One bush should serve all the main pivots of a rock breaker's arm: 480 a year, eight per machine.

- Pin: hardened steel, 79.9 mm in diameter.
- Seat: 95 mm, H7.
- Tightest place: an 80 mm thick tongue that holds a single bush, with a 6 mm dust seal at each end. Elsewhere two bushes share a longer boss, with a grease space between them.
- Worst load: 229 kN on the single bush, while the pin turns slowly back and forth.
- Grease: in the long bosses it comes from the space at the bush's inner end. In the tongues it comes from an 8 mm cross-hole in the pin, 5 mm to one side or the other of the bush's middle.

The surroundings are full of rock dust, so grease should push outward toward the seals.

Slow, heavy, dirty swinging suits phosphor bronze on a hardened pin. The tongue sets the length: 80 less two 6 mm seals is 68 mm. A ring groove and the lead-ins leave 60 mm of that to bear, and the grease channels take about another 410 mm² of the area. The worst pressure is then 229,000 / (60 × 80 − 410) = 52 MPa, so the tube must be a hard-drawn grade whose maker allows that in slow swinging.

The bush is turned from bronze tube, 95.1 mm outside for a press fit. Pressing closes the bore by about as much, so it is made 80.1 mm. Both ends have lead-ins.

Four channels, 1 mm deep and 44 mm long, are milled along the bore by a short 14 mm cutter on a neck less than 12 mm thick. They stop 12 mm before each end, so grease has to cross the bearing surface to get out. In a tongue both ends of the bush lie right against a seal: if the channels were open at one end, the grease would leave there and hardly any would cross the 12 mm to the other seal, where dust could work in. For the tongues, a ring groove 6 mm wide at mid-length joins the channels. It reaches 3 mm to each side of the middle, and the pin's hole starts 1 mm from the middle, so they overlap whichever side the hole lies.

In the long bosses the grease squeezes over the inner 12 mm on the pin's slack side, where the gap is about 0.1 mm, and the ring groove spreads it to all four channels.

The part in FreeCAD (millimetres):

```python
"""Main bush. A groove joins the channels; in the tongues, the pin feeds it."""

import FreeCAD as App
import Part
from FreeCAD import Vector

# pin; the bush's seat, length and interference; its grease channels' cutter and length
MAIN = {"pin": 80, "seat": 95, "bush": 68, "grip": 0.1, "cutter": 14, "channel": 44}  # bushes
GREASE_CHANNELS, GREASE_DEPTH = 4, 1  # in each bush
LEAD = 1


def section(*points):
    """Half the section of a turned piece, from (diameter, z) points."""
    corners = [Vector(d / 2, 0, z) for d, z in points]
    return Part.Face(Part.makePolygon(corners + corners[:1]))


def sleeve(bore, outside, length):
    """A ring with a lead-in at each edge."""
    c = 2 * LEAD
    half = section((bore + c, 0), (outside - c, 0), (outside, LEAD), (outside, length - LEAD), (outside - c, length), (bore + c, length),
                   (bore, length - LEAD), (bore, LEAD))
    return half.revolve(Vector(0, 0, 0), Vector(0, 0, 1), 360)


def channel_angles():
    return [(k + 0.5) * 360 / GREASE_CHANNELS for k in range(GREASE_CHANNELS)]


def bush(pivot):
    """The channels stop equally short of both ends, so that grease reaches either seal; the bore is made large by what pressing in takes back."""
    ring = sleeve(pivot["pin"] + pivot["grip"], pivot["seat"] + pivot["grip"], pivot["bush"])
    centre = Vector((pivot["pin"] - pivot["cutter"]) / 2 + GREASE_DEPTH, 0, (pivot["bush"] - pivot["channel"]) / 2)
    for angle in channel_angles():
        place = App.Rotation(Vector(0, 0, 1), angle).multVec(centre)
        ring = ring.cut(Part.makeCylinder(pivot["cutter"] / 2, pivot["channel"], place))
    return ring


groove = Part.makeCylinder(MAIN["pin"] / 2 + GREASE_DEPTH + 0.5, 6, Vector(0, 0, MAIN["bush"] / 2 - 3))

result = bush(MAIN).cut(groove).removeSplitter()
Part.show(result)
```
